Sprung clamps hold the syringes in a bench pump. This is the arm that bears on the barrel: two a pump, 600 a year.

Datum: the post's axis at the arm's underside, y towards the syringe. The post ends in a 7.94 mm shoulder below the arm and a 5 mm stud through it; a 12.5 mm knob on the stud clamps the arm from above. A spring pulls the post down with 7 to 18 N.

The barrel's axis crosses at y 28. Barrels are 6 to 38 mm across and lie in a 90 degree V. For thin ones the arm sinks into a slot 13.5 wide that ends at y 36.5 with 4.5 mm corner radii; its floor is 4.5 mm above the V's root. The block with the slot ends at y −7. A knock must not swing the arm off the barrel. Ethanol wipes are normal.

The slot sets the plan. The arm is 12.5 mm wide, 0.5 mm clear on each side, and runs from y −7, flush with the block's end, to y 34. Its tip corners are rounded to 2 mm, which keeps them 0.5 mm clear of the slot's rounded corners.

A flat underside would slide off the barrel at a knock. A saddle of 9.5 mm radius, cut 1.5 mm deep across the arm at y 28, straddles the barrel, so the arm must be lifted before it can swing. Barrels up to 19 mm touch its crown, and thicker ones ride on its two edges, 10.3 mm apart. With the arm on the slot's floor the crown is 6.0 mm above the V's root. A 6 mm barrel reaches 7.2 mm, so it is still held.

The arm is milled from 6061 bar, 14 mm high, with a 5.2 mm hole for the stud, and anodised.

CAD program (build123d, mm):

```python
"""Jaw."""

from build123d import *

BLOCK_L = 142
EDGE = 0.3
SEAT_Y = 36
POST_Y = 64
JAW_W, JAW_H, JAW_L, JAW_R = 12.5, 14, 41, 2
SADDLE_R, SADDLE_DEEP = 19.05 / 2, 1.5  # straddles the barrel, so that the jaw can't swing off it
JAW_HOLE = 5.2
JAW_HEEL = BLOCK_L / 2 - POST_Y

with BuildPart() as jaw:
    with BuildSketch() as outline:
        with Locations((0, JAW_L / 2 - JAW_HEEL)):
            Rectangle(JAW_W, JAW_L)
        fillet(outline.vertices().group_by(Axis.Y)[-1], JAW_R)
    extrude(amount=JAW_H)
    chamfer(jaw.edges().group_by(Axis.Z)[-1], EDGE)
    Hole(JAW_HOLE / 2)
    with BuildSketch(Plane.YZ):
        with Locations((POST_Y - SEAT_Y, SADDLE_DEEP - SADDLE_R)):
            Circle(SADDLE_R)
    extrude(amount=JAW_W, both=True, mode=Mode.SUBTRACT)

result = jaw.part
```
